A drone's battery bay hangs between its landing legs. This bracket joins one side of the bay to the two legs there. In mm: u along the aircraft from its middle, v outward from the middle plane, z up from the bay's underside.
- Bay wall: upright, its outer face at v = 78. M4 holes at u = -34, 0 and 34, z = 63. The wall's top is at z = 96.
- Leg clamps: flat faces, looking inward and leaning 20 degrees from upright, lower end outward. M3 holes at u = ±39, at (v 127.4, z 39.3) and (v 130.9, z 29.9).
- Load: a battery of 5.5 kg on two such brackets, at three times its weight in a bad landing.
- Nuts on both sides must be reachable with a spanner.
- 2,000 a year, outdoors.

The two faces to be joined are both flat, one upright and one leaning, about 50 mm apart. One strip of sheet with two bends reaches both, and needs no mould.

A flange stands up against the bay's wall, a level web runs outward at z = 50, and a lip bends down along the legs' 20 degree lean. The wing is 88 mm long, which leaves 5 mm from the centres of the outer holes to the edge.

In a bad landing each wing carries 5.5 x 3 x 9.81 / 2 = 81 N. Taken as a cantilever from the bay's wall to the leg bolts, 50 mm away, that is 4.1 N m. With 2 mm sheet the section modulus is 59 mm³ and the stress 69 MPa, little more than a third of the yield of 5052-H32. That counts the full width, but the leg bolts hold the lip only near its ends. Reckoned on some 18 mm at each end, the section modulus is 24 mm³ and the stress about 170 MPa, close below the yield of 193 MPa: the wing holds there, but with little to spare. This alloy also bends without cracking, here at an inside radius of 2 mm.

The holes are 4.5 and 3.4 mm, for M4 and M3 with some play, and the open shape leaves all nuts in reach.

CAD program (OpenSCAD, mm):

```openscad
// Bay wing. X is the brief's u and Y its v reversed, so outward is -Y; Z = 0 lies 172 mm above the bay's underside.

$fn = 96;

CLEAR_3 = 3.4;
CLEAR_4 = 4.5;
FLOOR_Z = -40;
LEG_U = 56;
LEG_V = 98.5;
SPLAY = 20;
BAY_S = 102;
BAY_EAR = [21.5, 4.5];
BAY_BOLT = [17, 5];
BAY_V = 78;
WING_L = 88;
WING_T = 2;
WING_BEND = 2;
WING_Z = -122;
WING_TOP = -101;
WING_LIP = 10;
WING_SCREW_U = [-34, 0, 34];
WING_SCREW_Z = -109;

function polar(radius, angle) = radius * [cos(angle), sin(angle)];

function turn(point, angle) =
    let (c = cos(angle), s = sin(angle))
    [point[0] * c - point[1] * s, point[0] * s + point[1] * c];

function heading(a, b) = atan2(b[1] - a[1], b[0] - a[0]);

// One side of a bent line: its points moved left by shift, with an arc at each inner corner.
function bent_side(points, radius, shift) =
    let (last = len(points) - 1)
    [
        points[0] + polar(shift, heading(points[0], points[1]) + 90),
        for (i = [1 : last - 1])
            let (
                start = heading(points[i - 1], points[i]),
                bend = (heading(points[i], points[i + 1]) - start + 540) % 360 - 180,
                r = sign(bend) * radius,
                centre = points[i] - polar(radius * tan(abs(bend) / 2), start) + polar(r, start + 90),
                steps = ceil($fn * abs(bend) / 360)
            )
            for (k = [0 : steps])
                centre + polar(shift - r, start + bend * k / steps + 90),
        points[last] + polar(shift, heading(points[last - 1], points[last]) + 90)
    ];

// The section of a bent sheet, from the corners of its middle line.
module bent_section(points, thickness, radius) {
    left = bent_side(points, radius + thickness / 2, thickness / 2);
    right = bent_side(points, radius + thickness / 2, -thickness / 2);
    polygon(concat(left, [for (i = [len(right) - 1 : -1 : 0]) right[i]]));
}

// Y and Z of a point beside the two legs: so far down them from the drone's floor, and so far inward of the plane of their axes.
function ladder_point(down, inward) = turn([inward, -down], -SPLAY) + [-LEG_V, FLOOR_Z];

WING_TIP = ladder_point(BAY_S + WING_LIP, BAY_EAR[1] + WING_T / 2);
WING_LINE = [
    [-BAY_V - WING_T / 2, WING_TOP],
    [-BAY_V - WING_T / 2, WING_Z],
    [WING_TIP[0] + (WING_Z - WING_TIP[1]) * tan(SPLAY), WING_Z],
    WING_TIP
];
BAY_BOLTS = [for (a = [-1, 1], b = [-1, 1]) [a * (LEG_U - BAY_BOLT[0]), BAY_S + b * BAY_BOLT[1]]];  // u, and down the leg

module bay_wing() {
    difference() {
        rotate([90, 0, 90])
            linear_extrude(height = WING_L, center = true)
                bent_section(WING_LINE, WING_T, WING_BEND);

        for (u = WING_SCREW_U)
            translate([u, -BAY_V - 5, WING_SCREW_Z])
                rotate([-90, 0, 0])
                    cylinder(d = CLEAR_4, h = 6);

        for (bolt = BAY_BOLTS) {
            p = ladder_point(bolt[1], BAY_EAR[1] - 1);
            translate([bolt[0], p[0], p[1]])
                rotate([-90 - SPLAY, 0, 0])
                    cylinder(d = CLEAR_3, h = 4);
        }
    }
}

bay_wing();
```
